A toy robot wears an armour plate on the front of each shin. The same piece has to fit the left and the right leg, so 400,000 are needed a year.

Datum: the leg's middle plane at hip height, z up, in mm.

- The leg is a closed shell of two halves that meet in the middle plane. Its rounded front stands about 17 ahead of the hip at z -56 and 15 at z -86. The outer half is slightly fuller than the inner.
- The leg has two 3.72 holes in its front, in the middle plane, at z -56 and -86.
- The foot's top lies at z -101 and tilts 5° each way against the leg.
- The other leg's middle plane is 48 away, with the same guard on it.
- The hanging hands pass beside the upper shin as the body turns.
- It must look like metal, and stay on at a pull of 90 N.

One guard for both legs means a symmetrical piece and one mould. It is ABS, which takes silver paint and cement well, with a 1.3 mm wall and relief 0.5 mm high that draws straight forwards.

Two pegs, about 3.6 mm thick, place it in the leg's holes. Across each peg stands a rib, 13 mm wide and 0.9 thick, cut to the shape of the fuller outer half with 0.05 mm for cement. On the inner half the cement fills a little more. The ribs seat the guard and bond it to both halves. They offer about 17 mm² beside the pegs, so 90 N is some 5 MPa before the pegs' sides help. That needs a pull test.

The rear edge sweeps forward toward the knee, so that the hands pass. The lower edge ends at z -97.5, clear of the tilting foot.

CAD program (build123d, mm):

```python
"""Shin guard."""

import math
from bisect import bisect
from functools import cache
from itertools import accumulate
from build123d import *

LEG_WALL = 1.3
DRAFT = 1.0
FRONT = Plane.XZ
SIDE = Plane.YZ


def polar(r, degrees, centre=(0, 0)):
    return centre[0] + r * math.cos(math.radians(degrees)), centre[1] + r * math.sin(math.radians(degrees))


def flipped(points):
    return [(-u, v) for u, v in reversed(points)]


def both(*outlines):
    """Each outline, and its mirror image."""
    return [*outlines, *map(flipped, outlines)]


def whole(half):
    """A symmetric outline from its right half."""
    return [*half, *(p for p in flipped(half) if p[0])]


def box(u0, u1, v0, v1):
    return [(u0, v0), (u1, v0), (u1, v1), (u0, v1)]


def offset_outline(points, by):
    turn = math.copysign(1, sum(a[0] * b[1] - b[0] * a[1] for a, b in zip(points, [*points[1:], points[0]])))
    out = []
    for k, here in enumerate(points):
        a, b = (Vector(here) - Vector(points[k - 1])).normalized(), (Vector(points[(k + 1) % len(points)]) - Vector(here)).normalized()
        step = Vector(a.Y + b.Y, -a.X - b.X) * (turn * by / (1 + a.dot(b)))
        out.append((here[0] + step.X, here[1] + step.Y))
    return out


def stroke(points, width=0.6):
    """The outline of a line through the points."""
    ways = [(Vector(b) - Vector(a)).normalized() for a, b in zip(points, points[1:])]
    steps = [Vector(a.Y + b.Y, -a.X - b.X) * (width / 2 / (1 + a.dot(b))) for a, b in zip([ways[0], *ways], [*ways, ways[-1]])]
    return [(p[0] + s.X, p[1] + s.Y) for p, s in zip(points, steps)] + [(p[0] - s.X, p[1] - s.Y) for p, s in zip(points[::-1], steps[::-1])]


def prism(on, outline, w0, w1, draft=DRAFT):
    """The outline at w0, drawn to w1 and widening on the way by the draft."""
    wide = offset_outline(outline, abs(w1 - w0) * math.tan(math.radians(draft)))
    near, far = ([on.from_local_coords((u, v, w)) for u, v in ring] for ring, w in ((outline, w0), (wide, w1)))
    rings = [near, far, *([near[k - 1], near[k], far[k], far[k - 1]] for k in range(len(near)))]
    return Solid(Shell([Face(Wire.make_polygon(ring)) for ring in rings]))


def turned(start, way, profile):
    """A profile of (radius, length) revolved about the line from start along way; a third number bows the edge that ends there."""
    plane = Plane(start, z_dir=way)
    points, edges = [plane.from_local_coords((p[0], 0, p[1])) for p in profile], []
    for k, (a, b) in enumerate(zip([points[-1], *points], points)):
        bow = profile[k][2] if len(profile[k]) > 2 else 0
        out = plane.y_dir.cross(b - a).normalized() * bow
        edges.append(Edge.make_bezier(a, (a + b) / 2 + out * 2, b) if bow else Edge.make_line(a, b))
    return Solid.revolve(Face(Wire(edges)), 360, Axis(start, way))


def peg(on, at, d, w0, w1, draft=0.6):
    """Round, d across at w0, and widening toward w1 by the draft."""
    length = abs(w1 - w0)
    return turned(on.from_local_coords((*at, w0)), on.z_dir * math.copysign(1, w1 - w0), [(0, 0), (d / 2, 0), (d / 2 + length * math.tan(math.radians(draft)), length), (0, length)])


def eased(rows, v):
    """The row at v, on curves through the rows that never overshoot."""
    k = min(max(bisect([r[0] for r in rows], v) - 1, 0), len(rows) - 2)
    h = rows[k + 1][0] - rows[k][0]
    t = min(max((v - rows[k][0]) / h, 0), 1)
    rates = [[(q - p) / (b[0] - a[0]) for p, q in zip(a, b)] for a, b in ((rows[i], rows[i + 1]) for i in (max(k - 1, 0), k, min(k + 1, len(rows) - 2)))]
    first, last = ([2 * p * q / (p + q) if p * q > 0 else 0 for p, q in zip(a, b)] for a, b in zip(rates, rates[1:]))
    return [(1 + 2 * t) * (1 - t) ** 2 * a + t * (1 - t) ** 2 * h * p + t * t * (3 - 2 * t) * b + t * t * (t - 1) * h * q for a, b, p, q in zip(rows[k], rows[k + 1], first, last)]


def levels(rows, signs, grow, v0, v1, count):
    """Rows at even steps from v0 to v1, moved square to the surface by grow; signs says which way is out for each size."""
    def row(v):
        near = [(eased(rows, v + grow * math.sin(a)), grow * math.cos(a)) for a in (k * math.pi / 16 for k in range(-7, 8))]
        return [v, *(s * (max if grow > 0 else min)(s * r[i] + g for r, g in near) for i, s in enumerate(signs, 1)), *eased(rows, v)[len(signs) + 1:]]
    fine = [row(v0 + (v1 - v0) * k / 60) for k in range(61)]
    run = [0, *accumulate(math.hypot(b[0] - a[0], max(abs(q - p) for p, q in zip(a[1:len(signs) + 1], b[1:]))) for a, b in zip(fine, fine[1:]))]
    spots = [(min(bisect(run, s := run[-1] * k / (count - 1)), 60) - 1, s) for k in range(count)]
    return [row(v0 + (v1 - v0) * (i + (s - run[i]) / (run[i + 1] - run[i])) / 60) for i, s in spots]


def arch(half, high, n, lean, count):
    """Points at even steps over an arch; n: 2 is an ellipse, 3 full, 6 nearly square."""
    turns = [k * math.pi / 200 for k in range(201)]
    rise = [math.sin(t) ** (2 / n) if 0 < k < 200 else 0 for k, t in enumerate(turns)]
    fine = [((half - lean * r) * math.copysign(abs(math.cos(t)) ** (2 / n), math.cos(t)), high * r) for t, r in zip(turns, rise)]
    run = [0, *accumulate(math.dist(a, b) for a, b in zip(fine, fine[1:]))]
    spots = [(min(bisect(run, s := run[-1] * k / count), 200) - 1, s) for k in range(count + 1)]
    return [tuple(p + (q - p) * (s - run[i]) / (run[i + 1] - run[i]) for p, q in zip(fine[i], fine[i + 1])) for i, s in spots], run[-1] / count


@cache
def bulge(on, rows, side, grow=0, cap=60, count=12):
    """One side of a body, lofted through rows (v, u0, u1, depth, n), with drafted ends; cap flattens it."""
    v0, v1, base, sections = rows[0][0] - grow, rows[-1][0] + grow, 1.5 if grow < 0 else 0.5, []
    laid = levels(rows, (-1, 1, 1), grow, v0 - 0.1, v1 + 0.1, count)
    for k, (v, u0, u1, depth, n) in enumerate(laid):
        a, b = laid[max(k - 1, 0)], laid[min(k + 1, count - 1)]
        steep = min(math.hypot(1, max(abs(b[1] - a[1]), abs(b[2] - a[2])) / (b[0] - a[0])), 3)
        lean = min(math.tan(math.radians(1.5 * DRAFT)) * steep * (depth + base), 0.3 * (u1 - u0))
        spots, step = arch((u1 - u0) / 2, depth + base, n, lean, 12)
        points = [on.from_local_coords(((u0 + u1) / 2 + u, v, side * (w - base))) for u, w in spots]
        ways = [(on.x_dir * -lean + on.z_dir * (way * side * (depth + base))).normalized() * step for way in (1, -1)]
        sections.append(Wire([Edge.make_spline(points, ways, parameters=list(range(13)), scale=False), Edge.make_line(points[-1], points[0])]))
    return Solid.make_loft(sections) & slab(on, v0, v1, side, cap + grow, grow < 0)


def slab(on, v0, v1, side, depth, past=0):
    """What lies on that side of the parting between v0 and v1, with draft."""
    lean = math.tan(math.radians(DRAFT))
    across = Plane(on.origin, x_dir=on.y_dir, z_dir=on.x_dir)
    return prism(across, [(v0 - past * lean, -side * past), (v1 + past * lean, -side * past), (v1 - depth * lean, side * depth), (v0 + depth * lean, side * depth)], -70, 70, 0)


def united(first, *others):
    return first.fuse(*others)


def sided(rows, side):
    """Rows (z, front, back, depth outward, depth inward, n outward, n inward) for one side of the parting."""
    return tuple((*r[:3], r[3 + (side < 0)], r[5 + (side < 0)]) for r in rows)


LEG = ((-100.5, -14, 18.5, 13.5, 11.5, 2.5, 2.7), (-88, -15, 22, 15.3, 13, 2.4, 2.6), (-70, -16, 25.3, 16.5, 14.5, 2.4, 2.5), (-55, -17.5, 22.3, 16, 14.5, 2.4, 2.5), (-43, -19, 15.3, 14.8, 13.5, 2.4, 2.5),
       (-30, -20.5, 18, 15.5, 14, 2.4, 2.6), (-14, -21.5, 22, 15.4, 14.5, 2.4, 2.8), (-3, -20.5, 21.3, 15, 14, 2.5, 2.8), (2.5, -17.5, 18.5, 12.3, 13, 2.5, 2.8))
KNEE = ((0, -43), 8, {1: 18, -1: 16})
SHIN = ((-97.5, 8.3, 17.3, -28), (-80, 8.3, 18.7, -27.5), (-62, 8.2, 19, -27.5), (-46, 7.2, 18, -28.3), (-30, 5, 16, -29.8), (-18, 3.6, 14.5, -31.2))  # z, half front, half width, front
SHIN_EDGE = ((-1.5, -101), (-3.5, -73), (-7.5, -57), (-14.5, -44.5), (-21.7, -33), (-26.2, -23), (-28.5, -18))


@cache
def leg_skin(side, grow=0):
    at, d, high = KNEE
    return bulge(SIDE, sided(LEG, side), side, grow, count=20) + peg(SIDE, at, d + 2 * grow, side * (high[side] + grow), side * 8, 4)


@cache
def shin_skin(grow=0):
    sections = []
    for z, flat, half, front in levels(SHIN, (1, 1, -1), grow, SHIN[0][0] - 3, SHIN[-1][0] + 1, 8):
        flat -= 0.35 * grow
        flank = [(flat, front), (flat + 0.62 * (half - flat), 0.66 * (front - 0.2 * grow)), (half - 0.5, -8), (half, 2)]
        right, left = ([Vector(s * x, y, z) for x, y in flank] for s in (1, -1))
        sections.append(Wire([Edge.make_line(left[0], right[0]), Edge.make_spline(right, parameters=[0, 1, 2, 3]), Edge.make_line(right[-1], left[-1]), Edge.make_spline(left[::-1], parameters=[0, 1, 2, 3])]))
    return Solid.make_loft(sections)


@cache
def behind_shin(forward=0):
    """All that lies behind the shin guard's curved edge."""
    with BuildPart() as behind:
        with BuildSketch(SIDE):
            with BuildLine():
                edge = Spline([(y - forward, z) for y, z in SHIN_EDGE])
                Polyline(edge @ 1, (-70, SHIN_EDGE[-1][1]), (-70, 20), (40, 20), (40, -140), ((edge @ 0).X, -140), edge @ 0)
            make_face()
        extrude(amount=60, both=True)
    return behind.part


LINE = 0.35  # depth of panel lines
PIN_DRAFT = 0.6


def cut(*solids):
    add(list(solids), mode=Mode.SUBTRACT)


def raised(on, skin, outlines, low, high):
    """Relief: the outlines, standing out as far as the skin."""
    return skin.cut(prism(on, box(-150, 150, -150, 150), -100, 100, 0).cut(*(prism(on, o, high, low, PIN_DRAFT) for o in outlines))).solids()


def sunk(on, skin, outlines, low, high):
    """Panel lines and recesses: the outlines, down to the skin."""
    return [s for s in Compound(united(*(prism(on, o, low, high, PIN_DRAFT) for o in outlines)).solids()).cut(skin).solids() if s.volume > 0.01]


SHIN_PEGS, SHIN_PEG_D = (-56, -86), 3.6
SHIN_RIBS = (-51.8, 2.4, 12)  # first, pitch, count
SHIN_TOP = -20.3
SHIN_LINES = ([(14.4, -80.5), (13, -87), (9.6, -94.5)], [(2, -24.5), (4, -30.5), (5.6, -40.3), (7.2, -56), (7.4, -94.5)], [(6.9, -35), (12, -40.6), (14.9, -48.2)])
SHIN_CORNER = [(19, -79), (19, -95), (15, -93.3)]
SADDLE_W, SADDLE_T, SADDLE_GAP = 13, 0.9, 0.05  # a rib across each peg seats the guard on the leg, and is cemented to both its halves

first, pitch, count = SHIN_RIBS
with BuildPart() as guard:
    add(shin_skin())
    ribs = [box(9.4, 16 - 0.035 * (k - 4.5) ** 2, first - k * pitch - 0.55, first - k * pitch + 0.55) for k in range(count)]
    star = [polar(1.9 if k % 2 == 0 else 0.8, 90 + 36 * k, (10.5, -44)) for k in range(10)]
    add(raised(FRONT, shin_skin(0.5), [*both(*ribs, star), *(box(-4.6, 4.6, z - 0.9, z + 0.9) for z in (-47.5, -51, -54.5))], 11, 33))
    knee_cap = whole([(0, -26.5), (3.2, -31), (1.6, -34), (3.4, -37), (2.6, -41), (0, -42.8)])
    cut(*sunk(FRONT, shin_skin(-LINE), [box(-6.2, 6.2, -94.5, -61), box(-6.2, 6.2, -58.6, -58.1), knee_cap, *both(*(stroke(line, 0.4) for line in SHIN_LINES))], 12, 36))
    cut(*sunk(FRONT, shin_skin(-LINE), both(SHIN_CORNER), 10.5, 22))
    leg = Pos(0, -SADDLE_GAP, 0) * leg_skin(1)
    saddles = [prism(FRONT, box(-SADDLE_W / 2, SADDLE_W / 2, z - SADDLE_T / 2, z + SADDLE_T / 2), 13, 30, PIN_DRAFT).cut(leg, leg.mirror(Plane.YZ)) for z in SHIN_PEGS]
    cut(shin_skin(-LEG_WALL).cut(*saddles, *(peg(FRONT, (0, z), SHIN_PEG_D - 0.1, 12, 30) for z in SHIN_PEGS)))
    cut(behind_shin())
    add(slab(FRONT, SHIN[0][0], 0, 1, 60), mode=Mode.INTERSECT)
    with BuildSketch(FRONT.offset(20)):  # rounds the top
        with Locations((0, SHIN_TOP - 2)):
            Rectangle(40, 20)
        with Locations((0, SHIN_TOP - 17)):
            Ellipse(10, 17, mode=Mode.SUBTRACT)
    extrude(amount=20, mode=Mode.SUBTRACT)

result = guard.part
```
